Every transformer we ship needs a plate with its ratings, connection diagram and serial number, readable for the life of the product, 20 years or so. It goes on the back wall, which is painted 1.2 mm steel and gets warm.

Measured from the wall's lower edge, the flat area runs from the top of the louvres at 166 mm to the air slots at 243.5 mm, and it must cover neither. The wall has four 2.6 mm holes, 45 mm each side of the middle, at heights of 173 and 235 mm. Only the outside can be reached once the box is closed. Expect dust, damp and wiping with solvent, but no load. Installers handle it with bare hands. The quantity is 1,000 a year.

Printed film is cheaper, but warmth and solvent work at its edges for 20 years. I choose 1 mm aluminium 5052-H32, anodised, which does not rust and needs no paint.

Ink on the plate's face could wipe off with solvent. So the anodising is dyed dark and sealed, and a laser then bleaches the ratings, connection diagram and serial number into it, in characters at least 2 mm high. The marks lie within the oxide layer, not on top of it. Each plate is marked after it is cut, deburred and anodised, and before it is riveted on.

The outline is 100 × 72 mm. Centred at 204 mm it spans 168 to 240 mm, so it covers neither louvres nor slots. That leaves 5 mm from each hole centre to the nearest edges.

The four 2.6 mm holes match the wall and take 2.4 mm blind rivets, set from outside. Laser cutting suits the volume, since a flat outline needs no die. The corners have a 2 mm radius and the edges are deburred, because people touch them.

The part in CadQuery (millimetres):

```python
"""Rating plate.

The origin is the middle of the back face, 204 mm above the wall's lower edge; Y points up, Z away from the wall.
The front face is laser-marked after anodising: ratings, connection diagram and serial number.
"""

import cadquery as cq

PLATE_L = 100
PLATE_H = 72
PLATE_T = 1
PLATE_EDGE = 5
PLATE_HOLE = 2.6
CORNER_R = 2
PLATE_RIVETS = [(i * (PLATE_L / 2 - PLATE_EDGE), k * (PLATE_H / 2 - PLATE_EDGE)) for i in (-1, 1) for k in (-1, 1)]

result = (
    cq.Workplane("XY")
    .rect(PLATE_L, PLATE_H)
    .extrude(PLATE_T)
    .edges("|Z")
    .fillet(CORNER_R)
    .faces(">Z")
    .workplane(origin=(0, 0, PLATE_T))
    .pushPoints(PLATE_RIVETS)
    .hole(PLATE_HOLE)
)
```
